- Upper half of a small drone camera's housing, which the user tilts from level to 90 degrees down. Dimensions count from the pivot, which runs across the craft.
- The lower half meets it at the level plane through the pivot and is glued. It brings two 1.2 mm pegs, 2.5 mm high, at 7 mm to each side and 4.5 mm behind the pivot.
- Camera face: a 17.2 mm round plug enters from the front, its rim seating 11.8 mm ahead of the pivot. A 2.1 mm notch at its top sets its angle.
- Cheeks: inner faces 10.4 mm to each side. Their 4.2 mm bearings are the round ends of slots that are open downward, so the cheeks come down over the pins of the finished housing.
- An O-ring of 4 mm bore and 1 mm cord on each side needs about 0.3 mm of squeeze against the cheek, to hold the tilt.
- A wall 11.1 mm behind the pivot is the stop at level; the housing must clear it at every other angle.
- 200,000 a year.

Splitting the housing at the pivot decides most of this part: each half carries half of both pivot pins, and it leaves the mould without side cores. It is injection moulded in ABS, which glues well, with 1.1 mm walls.

The pins are 4.0 mm across and reach 11.5 mm to each side, through the cheeks' faces into their bearings. A 1.9 mm bore keeps their walls close to the rest. Round each pin a shoulder ends at 9.75 mm, which leaves about 0.7 mm to the cheek for the 1 mm ring and so gives the squeeze.

Behind the pivot the shell follows an 11.0 mm radius, so it turns past the rear wall. Only above the pivot does a flat back stand out to 11.1 mm. It meets the wall at level and swings up and away as the camera tilts down.

Two bosses take the lower half's pegs, and a 2.0 mm rib in the mouth fits the face's notch.

The model, in build123d:

```python
"""Upper barrel."""

from functools import cache
from math import cos, radians, sin, tan
from build123d import *

ABS_WALL = 1.1
DRAFT = 1.0
DEEP_DRAFT = 0.6
BARREL = [(-11.8, 9.85, 9.85, 9.85, 2.0), (-9.5, 9.65, 10.0, 9.9, 2.15), (-6.5, 9.6, 11.0, 10.6, 3.0), (-3.0, 9.6, 11.3, 10.8, 3.5), (12.0, 9.6, 11.3, 10.8, 3.5)]
BARREL_BACK_R, SPINE_X, SPINE_Y, SPINE_Z = 11.0, 6.3, 11.1, 11.6
TRUNNION_D = 4.0
TRUNNION_BORE = 1.9
TRUNNION_X = 11.5
RING_CORD = 1.0
RING_SEAT_X = 9.75
BARREL_PEGS, BARREL_PEG_D = [(-7.0, 4.5), (7.0, 4.5)], 1.2
FACE_KEYS = {1: 2.0, -1: 1.2}  # widths of the ribs in the upper and the lower half that clock the face
FLEX_W = 6.0
FLEX_SLOT_Y = -3.0
LOW = (Align.CENTER, Align.CENTER, Align.MIN)


def lean(height, angle=DRAFT):
    return height * tan(radians(angle))


def smooth(rows, at):
    """The row at that place, on a smooth curve through the given rows that never overshoots them."""
    rates = [[(v - u) / (b[0] - a[0]) for u, v in zip(a, b)] for a, b in zip(rows, rows[1:])]
    slopes = [rates[0], *([2 * p * q / (p + q) if p * q > 0 else 0 for p, q in zip(a, b)] for a, b in zip(rates, rates[1:])), rates[-1]]
    k = min(max(sum(r[0] <= at for r in rows) - 1, 0), len(rows) - 2)
    step = rows[k + 1][0] - rows[k][0]
    t = (at - rows[k][0]) / step
    return [(1 + 2 * t) * (1 - t) ** 2 * a + t * (1 - t) ** 2 * step * p + t * t * (3 - 2 * t) * b + t * t * (t - 1) * step * q
            for a, b, p, q in zip(rows[k], rows[k + 1], slopes[k], slopes[k + 1])]


def steps(first, last, count):
    return [first + (last - first) * k / (count - 1) for k in range(count)]


def turned(profile, angle=360):
    """A solid of revolution about z, from its (r, z) corners."""
    with BuildPart() as solid:
        with BuildSketch(Plane.XZ):
            Polygon(*profile, align=None)
        revolve(axis=Axis.Z, revolution_arc=angle)
    return solid.part


def post(d, foot, tip, draft=DEEP_DRAFT):
    """A round boss or core pin on the z axis, d across at its tip and wider toward its foot."""
    return turned([(0, foot), (d / 2 + lean(abs(tip - foot), draft), foot), (d / 2, tip), (0, tip)])


def slab(profile, x0, x1):
    """A (y, z) outline, drawn out from x0 to x1."""
    with BuildPart() as solid:
        with BuildSketch(Plane.YZ.offset(x0)):
            Polygon(*profile, align=None)
        extrude(amount=x1 - x0, dir=(1, 0, 0))
    return solid.part


def block(x0, x1, y0, y1, foot, tip, draft=0.0):
    """A box with these sides at its foot, which narrows by the draft toward its tip."""
    with BuildPart() as solid:
        with BuildSketch(Plane.XY.offset(foot)):
            with Locations(((x0 + x1) / 2, (y0 + y1) / 2)):
                Rectangle(abs(x1 - x0), abs(y1 - y0))
        extrude(amount=tip - foot, taper=draft)
    return solid.part


def barrel_section(y, inset):
    _, wide, above, below, full = smooth(BARREL, y)
    edges = []
    for high in (above - inset, inset - below):
        points = []
        for t in steps(0, 180, 13):
            c, s = cos(radians(t)), abs(sin(radians(t)))
            reach = (abs(c) ** full + s**full) ** (-1 / full)
            z = high * s * reach
            points.append(Vector((wide - inset - lean(abs(z))) * c * reach, y, z))
        ways = [Vector(-lean(1), 0, way * high / abs(high)) for way in (1, -1)]
        edges.append(Edge.make_spline(points, ways, parameters=list(range(13))))
    return Wire(edges)


@cache
def barrel(inset=0.0):
    with BuildPart() as solid:
        add(Solid.make_loft([barrel_section(y, inset) for y in steps(BARREL[0][0], BARREL[-1][0], 16)]))
        with BuildSketch(Plane.YZ):
            Circle(BARREL_BACK_R - inset)
            with Locations((-8, 0)):
                Rectangle(16, 30)
        extrude(amount=15, both=True, mode=Mode.INTERSECT)
    return solid.part


def spine(inset=0.0):
    """The flat back of the barrel's top, which rests against the slot's rear wall."""
    with BuildPart() as solid:
        add(block(inset - SPINE_X, SPINE_X - inset, -6, SPINE_Y - inset, -inset, SPINE_Z - inset, DEEP_DRAFT))
        add(slab([(-6, SPINE_Z - 1.3 - inset), (-1, SPINE_Z + 0.1 - inset), (-1, 20), (-7, 20)], -10, 10), mode=Mode.SUBTRACT)
    return solid.part


def flex_slot():
    """The slot in the lower half through which the flex leaves at every tilt."""
    half = FLEX_W / 2 + 0.5
    return block(-half, half, FLEX_SLOT_Y, BARREL_BACK_R + 1, 0, -BARREL_BACK_R - 1, DRAFT)


side = 1

with BuildPart() as bosses:  # the pegs' bosses and the face's key
    with Locations(*BARREL_PEGS):
        add(post(BARREL_PEG_D + 2 * ABS_WALL + 0.1, side * 12, 0))
    mouth_y, mouth_r = BARREL[0][:2]
    add(block(-FACE_KEYS[side] / 2, FACE_KEYS[side] / 2, mouth_y + 0.4, mouth_y + 2, side * (mouth_r - 2 * ABS_WALL), side * mouth_r))
    add(barrel(ABS_WALL / 2) if side < 0 else spine(ABS_WALL / 2) + barrel(ABS_WALL / 2), mode=Mode.INTERSECT)
with BuildPart() as half:
    add(barrel())
    if side > 0:
        add(spine())
    Cylinder(TRUNNION_D / 2, 2 * TRUNNION_X, rotation=(0, 90, 0))
    Cylinder(TRUNNION_D / 2 + RING_CORD - 0.1, 2 * RING_SEAT_X, rotation=(0, 90, 0))
    add(barrel(ABS_WALL), mode=Mode.SUBTRACT)
    if side > 0:
        add(spine(ABS_WALL), mode=Mode.SUBTRACT)
    Cylinder(TRUNNION_BORE / 2, 2 * TRUNNION_X, rotation=(0, 90, 0), mode=Mode.SUBTRACT)
    split(bisect_by=Plane.XY, keep=Keep.TOP if side > 0 else Keep.BOTTOM)
    add(bosses.part)
    if side < 0:
        add(flex_slot(), mode=Mode.SUBTRACT)
    with Locations(*BARREL_PEGS):
        r = BARREL_PEG_D / 2
        if side > 0:
            Cylinder(r + 0.03, 4.5, align=LOW, mode=Mode.SUBTRACT)
        else:
            add(turned([(0, 0), (r, 0), (r, 2.2), (r - 0.2, 2.5), (0, 2.5)]))

result = half.part
```
